Behind the two buttons of a hand blender, one part has to carry the mains circuit board, stop the buttons under a 50 N thumb and press a 1.5 mm rubber membrane against the housing. Take the housing's two screw bosses as datum, at (0, ±27) mm, for 2.9 mm screws: the membrane's seat lies 2.8 mm in front of their faces, with a sealing edge 44.1 x 20.6 mm outside and 1.6 mm wide. Stems of 7.7 mm at (0, ±11) must stop 2.2 mm behind the faces, where their 5.2 mm springs also seat; switch keys up to 3.5 mm thick pass through there, and the board's front lies 13.5 mm behind, with screws at (−8, 20.5) and (3, −20.5). The larger switch on the board, 19.8 x 6.4 mm about (−2.5, 11), reaches to 3.3 mm behind the faces. We build 150,000 a year.

Stiffness and mains voltage together point to flame-retardant PBT with 30 % glass, injection moulded with its posts and ribs along the pull.

A 2 mm plate spans the two bosses. Its front rim stands 1.6 mm high and leaves 1.2 mm for the membrane, a squeeze of 0.3 mm. Behind the plate, a frame of 1.5 mm ribs, 7 mm deep and with one cross rib, keeps it flat under thumb and seal.

Two wells, 8.2 mm wide and 2.2 mm deep, guide the stems with 0.25 mm of play. Their floors are the stops and also seat the springs. A 4.1 mm hole in each floor lets the switch key through.

The ears are 12 mm wide. A 50 N push on one stem puts 35 N on the nearer screw. The squeezed membrane pushes too: at about 0.7 MPa, taking silicone of 50 Shore, its edge of 178 mm² gives 125 N, or 62 N on each screw. Together, 97 N x 3.25 mm on 8 mm³ is 39 MPa, about a third of the material's strength. Two hollow posts, 11.5 mm long, hold the board.

CAD program (FreeCAD, mm):

```python
"""Board carrier."""

import math

import FreeCAD as App
import Part
from FreeCAD import Vector

BOSS_D, PILOT_D, CLEAR_D = 6, 2.45, 3.2  # for 2.9 mm thread-forming screws
KEY_PITCH = 22
KEY_OUTLINE = [(-7.4, -8.25, 2.5), (7.4, -8.25, 2.5), (6, 8.25, 2.5), (-6, 8.25, 2.5)]
MEMBRANE_DEPTH = 12.5
CARRIER_DEPTH = 9.7
STOP_DEPTH = 7.5
BOARD_DEPTH = -3.8
MEMBRANE_T = 1.5
CARRIER_T = 2
STEM_D = 7.7
MEMBRANE_SQUEEZE = 0.3
TACT_D = 3.5
FRAME, FRAME_RIB, FRAME_DEPTH = (28.8, 47.5), 1.5, 7  # the carrier's ribs
CARRIER_SCREWS, BOARD_SCREWS = [(0, -27), (0, 27)], [(-8, 20.5), (3, -20.5)]

UP, DOWN = Vector(0, 0, 1), Vector(0, 0, -1)


def key_outline(grow, height):
    """The outline round both buttons, as a solid."""
    wide, (narrow, top, r) = KEY_OUTLINE[1][0] + grow, KEY_OUTLINE[2]
    x, y = narrow + grow, top + KEY_PITCH / 2 + grow
    corners = [(wide + 0.2, 0), (x, y), (-x, y), (-wide - 0.2, 0), (-x, -y), (x, -y)]
    outline = Part.makePolygon([Vector(*c, 0) for c in corners + corners[:1]])
    solid = Part.Face(outline).extrude(Vector(0, 0, height))
    for level, radius in ((0, 30), (y, r + grow)):
        edges = [
            e
            for e in solid.Edges
            if e.BoundBox.ZLength > height / 2 and abs(abs(e.CenterOfMass.y) - level) < 0.01
        ]
        solid = solid.makeFillet(radius, edges)
    return solid


def join_arcs(arcs):
    """A closed wire of arcs with straight lines between them."""
    edges = []
    for arc, following in zip(arcs, arcs[1:] + arcs[:1]):
        start = arc.valueAt(arc.LastParameter)
        end = following.valueAt(following.FirstParameter)
        edges += [arc, Part.makeLine(start, end)]
    return Part.Wire(edges)


def rounded_rect(width, height, r, y, z):
    """A rectangle with round corners, centred on (0, y)."""
    dx, dy = width / 2 - r, height / 2 - r
    centres = [(dx, y + dy), (-dx, y + dy), (-dx, y - dy), (dx, y - dy)]
    return join_arcs(
        [
            Part.makeCircle(r, Vector(*c, z), UP, 90 * i, 90 * (i + 1))
            for i, c in enumerate(centres)
        ]
    )


def drafted_block(width, height, r, y, grow):
    """A block as deep as the frame, whose sides move out by grow on the way down."""
    top = rounded_rect(width, height, r, y, -CARRIER_T)
    bottom = rounded_rect(
        width + 2 * grow, height + 2 * grow, r + grow, y, -CARRIER_T - FRAME_DEPTH
    )
    return Part.makeLoft([top, bottom], True, True)


def cylinders(points, r, depth):
    """Cylinders that go down from the carrier's top."""
    return [Part.makeCylinder(r, depth, Vector(x, y, 0), DOWN) for x, y in points]


post, well, (w, h) = CARRIER_DEPTH - CARRIER_T - BOARD_DEPTH, CARRIER_DEPTH - STOP_DEPTH, FRAME

plate = Part.Face(rounded_rect(w, h, 3, 0, 0)).extrude(Vector(0, 0, -CARRIER_T))
ear_y = CARRIER_SCREWS[1][1] - 2
slot = join_arcs(
    [
        Part.makeCircle(6, Vector(0, ear_y, 0), UP, 0, 180),
        Part.makeCircle(6, Vector(0, -ear_y, 0), UP, 180, 360),
    ]
)
carrier = plate.fuse(Part.Face(slot).extrude(Vector(0, 0, -CARRIER_T)))
carrier = carrier.cut(cylinders(CARRIER_SCREWS, CLEAR_D / 2, CARRIER_T))

# this rim squeezes the membrane's by a fifth
rim_height = MEMBRANE_DEPTH - CARRIER_DEPTH - MEMBRANE_T + MEMBRANE_SQUEEZE
rim = key_outline(2.8, rim_height).cut(key_outline(1.2, rim_height))
carrier = carrier.fuse(rim)

# a frame of ribs bears the seal and the thumb
draft = FRAME_DEPTH * math.tan(math.radians(0.6))
frame = drafted_block(w, h, 3, 0, -draft)
for side in (-1, 1):
    opening = drafted_block(
        w - 2 * FRAME_RIB, (h - 3 * FRAME_RIB) / 2, 1.5, side * (h - FRAME_RIB) / 4, draft
    )
    frame = frame.cut(opening)
carrier = carrier.fuse(frame).removeSplitter()

# wells that guide and stop the stems and seat the springs
keys = [(0, -KEY_PITCH / 2), (0, KEY_PITCH / 2)]
carrier = carrier.multiFuse(cylinders(keys, STEM_D / 2 + 1.5, well + 0.9))
carrier = carrier.cut(cylinders(keys, STEM_D / 2 + 0.25, well))
carrier = carrier.cut(cylinders(keys, TACT_D / 2 + 0.3, well + 0.9))

for x, y in BOARD_SCREWS:
    foot = Vector(x, y, -CARRIER_T - post)
    boss = Part.makeCone(BOSS_D / 2 - 0.15, BOSS_D / 2, post, foot)
    pilot = Part.makeCone(PILOT_D / 2, PILOT_D / 2 - post / 100, post, foot)
    carrier = carrier.fuse(boss).cut(pilot)

result = carrier.removeSplitter()
Part.show(result)
```
